- Right wall of a tracked robot's hull; ties front housing, tray and rear axle together.
- Datum: front axle; (x to the rear, height) in mm.
- Front bearing holder: 48 pilot, three M3 on a 56 circle, one of them straight to the rear.
- Rear axle end, 12 thick, at x 508; slides -11 to +4.
- M4 screws from outside into hull and radio, heads flush: (50, ±33), (136, 0), (197, -33), (197, 17), (222, 343 and 464, -36), (320 and 380, 20), (547 and 565, -9).
- M3 screws into this plate: battery cradle (120 and 400, ±42), upper belt guide (113, 260 and 407, 66), rail (356 and 415, 66), nose buttons (-64, 8), (-61, -19).
- Lower belt guide: six M4 into this plate at height -68, x 115 to 405, evenly spaced. On a stair it brings 160 N, 41 outboard.
- Cable in a sleeve, 8 thick, at (260, -30).
- The belt runs 7 outside the hull's flank.
- Light weight matters. Rain, mud. 300 a year.

This plate is the hull's beam and also the nut for twenty screws. I make it from 4 mm 7075, which is strong enough to hold M3 and M4 threads directly and leaves 3 mm to the belt. The laser cuts the outline, 146 high with round ends.

Solid, it would weigh 1.0 kg, so a router pockets the outside 2.8 deep and leaves a skin of 1.2. Full thickness stays round the screws and in a 13 mm rim.

The lower guide decides the ribs. Its 160 N at 41 mm twists the rim with 6.6 N m. Four full-thickness ribs, 18 to 43 wide, carry that up past the hull's screws at heights -33 and -36, to 14 below the axle.

The holes for the M4 screws into hull and radio are countersunk, so the cradle lies flat. The rear axle stands in a slot 12.4 wide with 15 mm of travel.

The model, in CadQuery:

```python
"""Right side plate. Origin on the front axle, in the robot's middle plane: x to the rear, y down, z outward."""

import math
import cadquery as cq

CLEAR = {2: 2.4, 2.5: 2.9, 3: 3.4, 4: 4.5, 5: 5.5, 8: 8.4}  # ISO 273
LEAD = 0.5  # lead-in chamfers
AXLE_Z, WHEELBASE = 89, 508
LUG_H = 6
CORD = (0.8, 1.5)
TRACK_PITCH = 12.7
WHEEL_TEETH = 40
CORD_H = sum(CORD) / 2  # the pitch line: the teeth are spaced along the cords, which are as long round a wheel as on a run
LAND_R = round(WHEEL_TEETH * TRACK_PITCH / (2 * math.pi) - CORD_H, 1)
STUB_D = 12
TENSION_SLOT = (-11, 4)
HULL_Y, PLATE_T, PLATE_R, SKIN = 120, 4, 73, 1.2
PLATE_Y = HULL_Y + PLATE_T
TRAY_BOSS_X = (222, 343, 464)
TRAY_BOSS_Z = 53
PILLAR_AT = [(50, 33), (50, -33), (136, 0)]
HOUSING_AT = [(197, -33), (197, 17)]
TRAY_AT = [(x, TRAY_BOSS_Z - AXLE_Z) for x in TRAY_BOSS_X]
BAR_AT = [(547, -9), (565, -9)]
CRADLE_AT = [(x, h) for x in (120, 400) for h in (-42, 42)]
RADIO_AT = [(320, 20), (380, 20)]
RAIL_AT = [(356, 66), (415, 66)]
NOSE_BUTTONS_AT = [(-64, 8), (-61, -19)]
PLATE_RIBS, PLATE_RIB_H, PLATE_SPINE = [(41, 59), (188, 231), (329, 357), (450, 478)], -14, 17  # they tie the lower rim, and the guide on it, to the hull's screws
CRADLE_X = 260
PACK_CABLE_AT = (CRADLE_X, -30)
HOLDER_D = 48
HOLDER_FLANGE_D = 64
HOLDER_PCD = 56
GUIDE_H = (62, LAND_R - LUG_H - 0.2)
GUIDE_SCREW_H = 66
GUIDE_SCREW_X = (-147, 0, 147)
LOWER_GUIDE = dict(pitch=29, screw=5.5)
LOWER_GUIDE_X = [k * LOWER_GUIDE["pitch"] for k in range(-5, 6, 2)]


def face(points):
    """Places (x, height) as points on the plate's outer face, where y looks down."""
    return [(x, -h) for x, h in points]


def pocket(corners):
    """A lightening pocket through corners (x, height, radius)."""
    depth = PLATE_T - SKIN
    body = (
        cq.Workplane("XY", origin=(0, 0, PLATE_Y))
        .polyline(face([c[:2] for c in corners]))
        .close()
        .extrude(-depth)
    )
    for x, h, radius in corners:
        corner = cq.selectors.NearestToPointSelector((x, -h, PLATE_Y - depth / 2))
        body = body.edges("|Z").edges(corner).fillet(radius)
    return body


sunk_at = PILLAR_AT + HOUSING_AT + TRAY_AT + RADIO_AT
guides = [(CRADLE_X + x, GUIDE_SCREW_H) for x in GUIDE_SCREW_X]
edge, r, (rib, after) = 60, 4.2, PLATE_RIBS[-1]
ribs = [(x, h, r) for a, b in PLATE_RIBS[:-1] for x, h in ((a, -edge), (a, PLATE_RIB_H), (b, PLATE_RIB_H), (b, -edge))]
tail = lambda t: [(WHEELBASE + 57, t * PLATE_SPINE, r), (WHEELBASE + 44, t * 44, 30), (WHEELBASE + 16, t * edge, 30)]
bays = [[(-edge, -edge, edge - 1), *ribs, (rib, -edge, r), (rib, PLATE_RIB_H, r), (after, PLATE_RIB_H, r), (after, PLATE_SPINE, r), *tail(1), (-edge, edge, edge - 1)],
        [(after, -PLATE_SPINE - 6, r), (WHEELBASE + 54, -PLATE_SPINE - 6, r), *tail(-1)[1:], (after, -edge, r)]]

plate = (
    cq.Workplane("XY", origin=(0, 0, HULL_Y))
    .pushPoints([(WHEELBASE / 2, 0)])
    .slot2D(WHEELBASE + 2 * PLATE_R, 2 * PLATE_R)
    .extrude(PLATE_T)
)

# lightening pockets
bosses = (
    cq.Workplane("XY", origin=(0, 0, HULL_Y))
    .circle(HOLDER_FLANGE_D / 2 + 1)
    .pushPoints(face(sunk_at + CRADLE_AT + [PACK_CABLE_AT]))
    .circle(6.5)
    .extrude(PLATE_T + 1)
)
for bay in bays:
    plate = plate.cut(pocket(bay).cut(bosses))

# bearing holder's bore with a lead-in, and the tension slot
slot_l = TENSION_SLOT[1] - TENSION_SLOT[0]
slot_w = STUB_D + 0.4
plate = (
    plate.faces(">Z")
    .workplane(origin=(0, 0, PLATE_Y))
    .pushPoints([(0, 0)])
    .cskHole(HOLDER_D, HOLDER_D + 2 * LEAD, 90)
    .pushPoints([(WHEELBASE + sum(TENSION_SLOT) / 2, 0)])
    .slot2D(slot_l + slot_w, slot_w)
    .cutThruAll()
)

# screw and cable holes
result = (
    plate.pushPoints(face(sunk_at + BAR_AT))
    .cskHole(CLEAR[4], 2 * 1.12 * 4, 90)  # for ISO 10642
    .pushPoints(face(guides + CRADLE_AT + NOSE_BUTTONS_AT + RAIL_AT))
    .hole(3)
    .polarArray(HOLDER_PCD / 2, 0, 360, 3)
    .hole(3)
    .pushPoints(face([(CRADLE_X + x, LOWER_GUIDE["screw"] - GUIDE_H[1]) for x in LOWER_GUIDE_X]))
    .hole(4)
    .pushPoints(face([PACK_CABLE_AT]))
    .hole(8)
)
```
